We need the insulating carrier for a small motor's two brushes. It lies on a steel plate, 0.6 thick, at z = 0; x and y run through the axis.

- Terminals at +y and −y: heads 3.2 wide, 2.6 high, 0.3 thick, centred 2.1 above the plate. Tags 1.5 wide pass down through it.
- Each brush foot is riveted to its terminal's inner face, 9.2 from the axis. Rivet and foot add 0.12. The leaf leaves at the head's −x end on the +y terminal, and at its +x end on the −y terminal.
- Plate openings: 3.6 x 2.4 at y = ±9.29; 1.4 holes at x = ±7. Assembly pins work within x ±3.7, y ±5.4.
- Case: bore 22.4; a rim notch 9 wide, up to z = 1.5, at 155 degrees from +x, times the brushes.
- Magnet above z = 4.2.

Tags see 10 N either way and lead-free soldering, and must not touch steel. 2,000,000 a year.

Soldering heat at the tags decides the material: PPS-GF40 stays stiff to 260 °C. At this volume it is moulded.

Posts on a 0.8 mm floor hold the terminals. Each has one plain slot, 0.43 mm wide, for terminal, brush foot and rivet heads together. That leaves 0.01 of play, which keeps the leaf level. Ribs are melted shut over the heads; 10 N inward loads them to 10 / (2 × 2.4 × 0.5) = 4 MPa in shear.

Blocks of 3.4 x 2.2 mm reach through the plate and keep at least 0.8 mm of plastic between tag and steel. Two 1.2 mm pegs are heat-staked under the plate.

An 8.8 mm key fits the case notch with 0.1 each side. The 8 x 12 mm window clears the pins. A rim wall 3.4 mm high stiffens the floor, and the melted ribs end at 3.9, under the magnet.

CAD program (OpenSCAD, mm):

```openscad
// Brush holder. Lies on the rear plate at z = 0, with the terminals at +y and -y.

$fn = 96;
eps = 0.01;

CAN_D = 24;
CAN_T = 0.8;
CAN_BORE = CAN_D - 2 * CAN_T;
CAN_TURN = 210;
SKIRT_H = 2.5;
SKIRT_STEP = 0.2;  // the sized band at the rim stands a little proud
NOTCH_W = 9;  // takes the brush holder's key, which times the brushes
NOTCH_H = SKIRT_H + SKIRT_STEP;
STAKE_H = 0.6;
FIT = 0.05;  // play of a stamping in its seat
PLAY = 0.1;  // play on each side of a moulding
COVER_TURN = 55;  // the magnet's poles and the brush contacts lie on this line, the tags square to it
PLATE_T = 0.6;
PLATE_Z = STAKE_H;
SHOULDER_Z = PLATE_Z + PLATE_T;  // the plate's upper face; heights named *_Z count from the case's rim, 1.2 below this part's z = 0
HOLDER_D = CAN_BORE - 3 * PLAY;
HOLDER_FLOOR = 0.8;
HOLDER_H = 3.4;
HOLDER_BORE = 20.4;
HOLDER_LEAD = 0.3;
HOLDER_ROOT_R = 0.2;
WINDOW_L = 12;
WINDOW_W = 8;
WINDOW_R = 1;
PEG_D = 1.2;
PEG_R = 7;
PEG_HEAD_D = 2;
PEG_HEAD_H = 0.6;
BLOCK_L = 3.4;  // insulates each tag in the plate
BLOCK_W = 2.2;
BLOCK_H = 1.5;
POST_T = 1;  // seat of each brush
CAP_L = 2.4;  // two ribs are melted shut over each terminal and into its play, so that it can't be pushed in or twist
CAP_W = 2.2;
CAP_T = 0.5;
BRUSH_T = 0.07;
BRUSH_Z = 3.3;
BRUSH_ROOT_R = 9.2;
TERMINAL_T = 0.3;
HEAD_W = 3.2;
PIP_D = 0.5;
PIP_H = 0.18;
PIP_HEAD_D = 0.75;
PIP_HEAD_H = (PIP_H - BRUSH_T) * pow(PIP_D / PIP_HEAD_D, 2);
HEAD_H = 2 * (BRUSH_Z - SHOULDER_Z - HOLDER_FLOOR);
TAG_W = 1.5;
SLOT_PLAY = 0.01;  // a push fit over the rivet heads, which keeps the brush level on the track
SLOT_T = TERMINAL_T + BRUSH_T + PIP_HEAD_H + SLOT_PLAY;  // one slot, with no step across it, takes tag, head and the brush's foot
SLOT_R = BRUSH_ROOT_R + TERMINAL_T + (SLOT_PLAY - SLOT_T) / 2;

post_top = HOLDER_FLOOR + HEAD_H;

module at_slots() {
    for (y = [-SLOT_R, SLOT_R]) translate([0, y]) children();
}

module rounded(size, r, center = false) {
    offset(r = r) offset(delta = -r) square(size, center = center);
}

module dish() {
    root = [HOLDER_BORE / 2 - HOLDER_ROOT_R, HOLDER_FLOOR + HOLDER_ROOT_R];
    rotate_extrude()
        polygon(concat(
            [
                [0, 0],
                [HOLDER_D / 2, 0],
                [HOLDER_D / 2, HOLDER_H - HOLDER_LEAD],
                [HOLDER_D / 2 - HOLDER_LEAD, HOLDER_H],
                [HOLDER_BORE / 2, HOLDER_H]
            ],
            [for (a = [0:-15:-90]) root + HOLDER_ROOT_R * [cos(a), sin(a)]],
            [[0, HOLDER_FLOOR]]
        ));
}

module key() {
    w = NOTCH_W - 2 * PLAY;
    linear_extrude(NOTCH_H - SHOULDER_Z - 2 * PLAY)
        difference() {
            intersection() {
                rotate(CAN_TURN - COVER_TURN) translate([0, -w / 2]) square([CAN_D, w]);
                circle(d = CAN_D);
            }
            circle(HOLDER_BORE / 2 + HOLDER_LEAD);  // ends inside the wall
        }
}

// slots for terminal and brush, open where the leaf leaves
module slot_profile() {
    at_slots() square([HEAD_W + 2 * PLAY, SLOT_T], center = true);
}

module brush_posts() {
    translate([0, 0, HOLDER_FLOOR - eps])
        linear_extrude(HEAD_H + eps)
            difference() {
                intersection() {
                    for (a = [0, 180])
                        rotate(a)
                            translate([-HEAD_W / 2, SLOT_R - CAP_W / 2])
                                rounded([HEAD_W + POST_T, 3 * POST_T], HOLDER_ROOT_R);
                    circle(HOLDER_BORE / 2 + HOLDER_LEAD);
                }
                slot_profile();
            }
}

module terminal_blocks() {
    translate([0, 0, -BLOCK_H])
        linear_extrude(BLOCK_H + eps)
            at_slots()
                hull()
                    for (x = [-1, 1])
                        translate([x * (BLOCK_L - BLOCK_W) / 2, 0]) circle(d = BLOCK_W);
}

// rooted in the posts on both sides of the slot
module caps() {
    difference() {
        translate([0, 0, post_top - eps])
            linear_extrude(CAP_T + eps)
                at_slots() square([CAP_L, CAP_W], center = true);
        translate([0, 0, HOLDER_FLOOR]) linear_extrude(HEAD_H) slot_profile();
    }
}

// pegs, heat-staked under the plate
module pegs() {
    for (x = [-PEG_R, PEG_R]) translate([x, 0, -PLATE_T]) {
        translate([0, 0, -eps]) cylinder(d = PEG_D, h = PLATE_T + 2 * eps);
        translate([0, 0, -PEG_HEAD_H]) cylinder(d = PEG_HEAD_D, h = PEG_HEAD_H);
    }
}

difference() {
    union() {
        dish();
        key();
        brush_posts();
        terminal_blocks();
        caps();
        pegs();
    }
    // window, and slots for the tags
    translate([0, 0, -BLOCK_H - eps])
        linear_extrude(HOLDER_FLOOR + BLOCK_H + 2 * eps) {
            rounded([WINDOW_W, WINDOW_L], WINDOW_R, center = true);
            at_slots() square([TAG_W + 2 * FIT, SLOT_T], center = true);
        }
}
```
